The arc and air of a 1 kVA plasma jet leave through this wearing part, which should gather them into a narrow stream. It sits in a stainless nut that screws on to the jet's tube. The tube has a 15 mm bore and ends in a flat ring 18.4 mm across. With the nut tight, its seat lies 5 mm below that ring, and its outer end 9.2 mm below; above the seat the nut is 19 mm wide, and below it a 10 H7 bore runs to the outer end. The heat must get away into the nut, and nobody should be able to fit the part upside down. Sixty jets a year need one each, besides spares.

Copper carries the arc's heat away best, and a round part with a bore is a turning job. A flange, 18 mm wide and 5 mm thick, is clamped between tube and nut, and a neck fills the nut's bore down to its outer end.

Inside, a funnel narrows from 15 mm, flush with the tube's bore, to a 4 mm outlet within the flange's thickness, so the air meets no step. The outlet then runs straight for 4.2 mm.

The neck is turned to 10.025 mm, js6. In the H7 bore it is 4.5 to 30.5 µm oversize, so it is pressed in for good, which also gives the heat a close contact. Nut and mouthpiece are then changed as one, and it can't go in the wrong way round. A 0.5 mm lead at the neck's end starts the press.

CAD program (build123d, mm):

```python
"""Mouthpiece."""

from build123d import *

PRESS = 0.025  # the neck's nominal oversize in the nut's 10 H7 bore, close to H7/s6
JET_TIP = (24, 19, 22)
TIP_SPIGOT = 10
TIP_HOLE = 10
JET_CHANNEL = 15
JET_OUTLET = 4


def outline(*corners):
    """A polygon; a corner's third number rounds it."""
    with BuildSketch() as shape:
        Polygon(*[corner[:2] for corner in corners], align=None)
        for a, b, radius in [corner for corner in corners if len(corner) == 3]:
            fillet(shape.vertices().sort_by_distance((a, b, 0))[0], radius)
    return shape.sketch


def turned(*corners, mode=Mode.ADD):
    """Revolves a section, given as diameter and height, about z."""
    revolve(Plane.XZ * outline(*[(d / 2, *rest) for d, *rest in corners]), Axis.Z, mode=mode)


MOUTH_FLANGE = (18, 5)

(flange, t), long, neck = MOUTH_FLANGE, JET_TIP[1] - TIP_SPIGOT + 0.2, TIP_HOLE + PRESS
with BuildPart() as mouth:  # pressed into the tip nut and changed with it, so that it can't go in the wrong way round
    turned((JET_OUTLET, -long), (neck - 0.6, -long), (neck, 0.5 - long), (neck, -t), (flange, -t), (flange, 0), (JET_CHANNEL, 0), (JET_OUTLET, -t))

result = mouth.part
```
